One of two hinged arms of kitchen tongs. Heights are from the pivot axis, with the food end down.

- Pivot: 3.0 mm pin, held by ends 20.2 mm apart.
- The other arm's cheeks, 17.9 mm over their outsides, turn inside this arm with 0.2 to 0.3 mm free a side.
- A spring presses outward on its inside face, 9.9 mm from the axis, 31 mm down.
- A 0.8 mm lock plate slides on the mid-plane and must be kept there. With the arm tilted 3.5°, the plate's edge, 8.3 mm from centre, pushes on the tail with 31 N, 11 mm up.
- Food end: a plastic tang, 18.1 × 5.3 mm and narrowing to 17.8 mm wide, enters 20 mm from 125 mm down. It has a groove 0.8 mm deep in each side, 8 mm in, and must hold 100 N.
- A 14 mm wide soft grip is moulded on the back and keyed through it.
- Squeeze: 50 N at 90 mm, 19 N at 220 mm.
- Dishwasher; 300,000 a year.

Bending peaks under the hand at 19 N × 130 mm = 2.5 N·m. A flat 0.8 mm strip would yield, so the arm is a channel 20 mm wide and 7.2 mm high with 2.5 mm edges turned in. That brings the stress to about 80 MPa. Stainless 430 strip, cut in a progressive die and folded, suits the volume.

The walls grow into lobes around the 3.1 mm pivot holes. Notches where the turned edges begin let the two folds part cleanly.

A cross bead 1 mm high stiffens the tail and meets the lock plate. Two tabs lanced from the web, 14 mm long and 1.1 mm apart, hold the plate on the mid-plane. Their openings and three slots of 18 × 4 mm key the grip.

Once the tang is in, the end is crimped 0.04 mm into it, and a dimple in each wall enters the groove.

CAD program (CadQuery, mm):

```python
"""Outer arm."""

from math import asin, atan, degrees, radians, tan
import cadquery as cq

sheet = 0.8
bend_r = 0.8
arm_w = 20.0
arm_len = 125.0
tail = 13.5  # the web's end, above the pivot
back = 10.7  # pivot to the outside of the web
web = back - sheet
side_h = 7.2
edge = back - side_h
lip_w = 2.5  # turned-in edge
lip_start = 22.0
relief_w, relief_depth = 1.6, 1.7  # notch where the turned-in edge begins
lobe_play = 0.25  # each side, between the nested lobes at the rivet
inner_taper = degrees(atan((sheet + lobe_play) / arm_len))
pivot_hole = 3.1
lobe = 5.0  # how far a lobe reaches past the pivot
lobe_crest = ((4.5, 15.5, 8.0), (-0.5, 14.3, 5.0))  # corners of its arched top: x, z, radius
lobe_top = lobe_crest[0][1]
lobe_foot, lobe_r = 10.0, 2.5
outer_corner = [(-lobe, 11.0, lobe_r)]
bead_len, bead_w, bead_h, bead_r, bead_z = 9.0, 1.2, 1.0, 0.4, 10.0  # stiffens the tail, and bears on the lock plate
guide_len, guide_h, guide_r, guide_z = 14.0, 3.5, 0.4, -5.0  # two tabs lanced from the web, between which the lock plate runs
dimple_d, dimple_depth, dimple_from_end = 3.0, 0.8, 8.0
dimple_r = (dimple_d**2 / 4 + dimple_depth**2) / (2 * dimple_depth)
dimple_off = dimple_r + sheet - dimple_depth  # from the tang's side to the centre of the dimple's sphere
crimp, crimp_ramp = 0.3, 8.0  # the channel is closed on the tang by so much in width and height
bite = 0.04  # of the crimped steel into the tang
dimple_x, dimple_z = back - (side_h - crimp) / 2, dimple_from_end - arm_len
key_len, key_w, key_pitch, key_z = 18.0, 4.0, 25.0, -68.0  # slots in the web that the grip is moulded through
keys = [key_z + k * key_pitch for k in (-1, 0, 1)]
tang_len = 20.0
tang_end = tang_len - arm_len
plate_t = 0.8
plate_play = 0.15  # each side, in the arms' guides
guide_gap = plate_t + 2 * plate_play


def half_width(z, taper):
    """Outside half width of an arm's channel at z."""
    return arm_w / 2 - (z + arm_len) * tan(radians(taper))


def lobe_outline(corner):
    """Edge of a lobe from the tail to the turned-in edge: x, z, corner radius."""
    return [(web, tail, 0), *lobe_crest, *corner, (-lobe, -lobe_foot, lobe_r), (edge + relief_depth / 3, relief_w - lip_start, 0)]


def rounded_polygon(corners, plane):
    """A wire on the plane through corners (x, y, radius)."""
    outline = cq.Wire.makePolygon([cq.Vector(x, y, 0) for x, y, _ in corners], close=True)
    face = cq.Face.makeFromWires(outline)
    for x, y, radius in corners:
        if radius:
            point = cq.Vector(x, y, 0)
            vertex = min(face.Vertices(), key=lambda v: (v.Center() - point).Length)
            face = face.fillet2D(radius, [vertex])
    return face.outerWire().moved(plane.location)


def tang_half(z):
    """Half width of the tang at z; it narrows like the inner arm."""
    return half_width(z, inner_taper) - sheet - crimp / 2


def channel(*rows):
    """One side of a channel through rows: z, half width, wall height, width of the turned-in edge."""
    sections = []
    for z, y, wall_h, lip in rows:
        x = back - wall_h
        outside, inside = [(back, 0, 0), (back, y, bend_r + sheet)], [(web, y - sheet, bend_r), (web, 0, 0)]
        if lip:
            end = [(x, y, bend_r + sheet), (x, y - lip, 0), (x + sheet, y - lip, 0), (x + sheet, y - sheet, bend_r)]
        else:
            end = [(x, y, 0), (x, y - sheet, 0)]
        sections.append(rounded_polygon(outside + end + inside, cq.Plane.named("XY", (0, 0, z))))
    return cq.Workplane(obj=cq.Solid.makeLoft(sections, True))


def bead(x):
    """The cross bead at the tail, standing inward from the face at x."""
    return (
        cq.Workplane(cq.Plane(origin=(x, 0, bead_z), xDir=(0, 1, 0), normal=(-1, 0, 0)))
        .slot2D(bead_len + 2 * bead_h, bead_w + 2 * bead_h)
        .extrude(bead_h, taper=45)
        .faces("<X")
        .edges()
        .fillet(bead_r)
    )


taper = 0

# Hinge lobe
lobe_corners = [(edge, -lip_start, 0), (back + 1, -lip_start, 0), (back + 1, tail, 0), *lobe_outline(outer_corner)]
relief = (
    cq.Workplane("XZ", origin=(edge, 0, relief_w / 2 - lip_start))
    .slot2D(2 * relief_depth, relief_w)
    .extrude(-arm_w)
)
profile = (
    cq.Workplane("XZ")
    .add(rounded_polygon(lobe_corners, cq.Plane.named("XZ")))
    .toPending()
    .extrude(-arm_w)
    .cut(relief)
)
arm = channel(*[(z, half_width(z, taper), back + lobe + 1, 0) for z in (-lip_start, lobe_top)]).intersect(profile)

# Shank; crimped, its end is closed on the tang
plain = [(z, half_width(z, taper), side_h, lip_w) for z in (-lip_start, tang_end + crimp_ramp)]
closed = [(z, tang_half(z) + sheet - bite, side_h - crimp - bite, lip_w + 1.5 * crimp) for z in (tang_end, -arm_len)]
arm = arm.union(channel(*plain, *closed))

# Dimple that keeps the tang from pulling out
dimple = cq.Workplane("XZ", origin=(dimple_x, tang_half(dimple_z) + dimple_off, dimple_z))
cap_angle = degrees(asin((dimple_off - sheet / 4) / (dimple_r + sheet)))
arm = arm.union(dimple.sphere(dimple_r + sheet, angle1=cap_angle, combine=False))
arm = arm.cut(dimple.sphere(dimple_r, combine=False))

# Guide for the lock plate: a tab, and the opening that it is bent from
guide = cq.Workplane("XY", origin=(back, guide_gap / 2 + sheet, guide_z))
opening = guide.center(-sheet, 0).box(sheet, guide_h, guide_len, centered=(False, False, True))
tab = guide.center(-sheet - guide_h, -sheet).box(sheet + guide_h, sheet, guide_len, centered=(False, False, True))
root = [(web, guide_gap / 2, guide_z), (back, guide_gap / 2 + sheet, guide_z)]
arm = (
    arm.cut(opening)
    .union(tab)
    .edges(cq.selectors.NearestToPointSelector(root[0]) + cq.selectors.NearestToPointSelector(root[1]))
    .fillet(guide_r)
)

arm = arm.mirror("XZ", union=True).union(bead(web)).cut(bead(back))

# Pivot holes, and slots that key the grip
pivot = cq.Workplane("XZ").circle(pivot_hole / 2).extrude(arm_w, both=True)
key_slots = (
    cq.Workplane("YZ", origin=(back, 0, 0))
    .pushPoints([(0, z) for z in keys])
    .slot2D(key_len, key_w, 90)
    .extrude(2 * sheet, both=True)
)
result = arm.cut(pivot).cut(key_slots)
```
